- Small bracket between a wheel's motor housing and the upright that carries it, on a six-wheeled rover; 120 a year.
- Datum: the axle, at the tyre's middle; distances inboard.
- The housing has a flat, 19.2 mm wide, 28 mm above the axle, with M4 threads at 35.5 and 44 mm.
- The upright's face is at 50.5 mm and is 19 mm wide. Two M4 screws come through it, 35 mm above the axle and 11 mm apart. Each has a 6 mm locating sleeve that stands 3 mm proud.
- The turning rim ends at 28 mm; stay clear of it.
- Loads at the tyre's middle, one at a time: 120 N rearward at the axle, 90 N upward, or 7 N m of drive torque about the axle.
- Wet and dirty.

Two faces at right angles, each with two screws, call for no more than a block. It is 19 mm square 6061-T6 bar, sawn, milled to 14 mm high, faced to 19.5 mm long, drilled and tapped.

Drive torque is the worst case for the joint to the upright. With sleeves 11 mm apart, 7 N m puts 636 N on each. Over 6 × 3 mm that presses the aluminium with 35 MPa. Screws alone would have to hold it by friction, so the sleeves sit in 6 mm seats, 3.6 mm deep, in front of the M4 threads.

The 14 mm height puts those threads in the middle, 35 mm above the axle. The vertical 4.5 mm holes run between them with 1.25 mm of metal to each thread, and start just beyond the sleeve seats. The block ends at 31 mm, 3 mm short of the rim.

The model, in build123d:

```python
"""Foot. The origin is on the axle at the tyre's middle; y is up and z runs outward, so distances inboard are negative z."""

from build123d import *

WHEEL_OFFSET = 60  # middle of a leg to the middle of its tyre
CLEAR = {3: 3.4, 4: 4.5, 5: 5.5, 6: 6.6}
SLEEVE = (4.5, 6, 10)
SLEEVE_SEAT = 3.6
TAIL_Y = 302
BAR = 19
HOUSING_SEAT = 28
FOOT_H, FOOT_Z = 14, (BAR / 2 - WHEEL_OFFSET, -31)
FOOT_SCREW_ZS, LEG_SCREW_X, LEG_SCREW_Y = [-44, -35.5], 5.5, HOUSING_SEAT + FOOT_H / 2


def at(point, way=(0, 0, 1), across=None):
    """A place whose z axis points along way."""
    return Location(Plane(origin=point, x_dir=across, z_dir=way))


def holes(points, diameter, way=(0, 0, 1), depth=TAIL_Y):
    with Locations(*[at(p, way) for p in points]):
        Hole(diameter / 2, depth)


FOOT_TAPS = [(s * LEG_SCREW_X, LEG_SCREW_Y, FOOT_Z[0]) for s in (-1, 1)]

with BuildPart() as part:
    with Locations((0, LEG_SCREW_Y, sum(FOOT_Z) / 2)):
        Box(BAR, FOOT_H, FOOT_Z[1] - FOOT_Z[0])
    holes([(0, 0, z) for z in FOOT_SCREW_ZS], CLEAR[4], (0, 1, 0))
    holes(FOOT_TAPS, 4)
    holes(FOOT_TAPS, SLEEVE[1], depth=SLEEVE_SEAT)

result = part.part
```
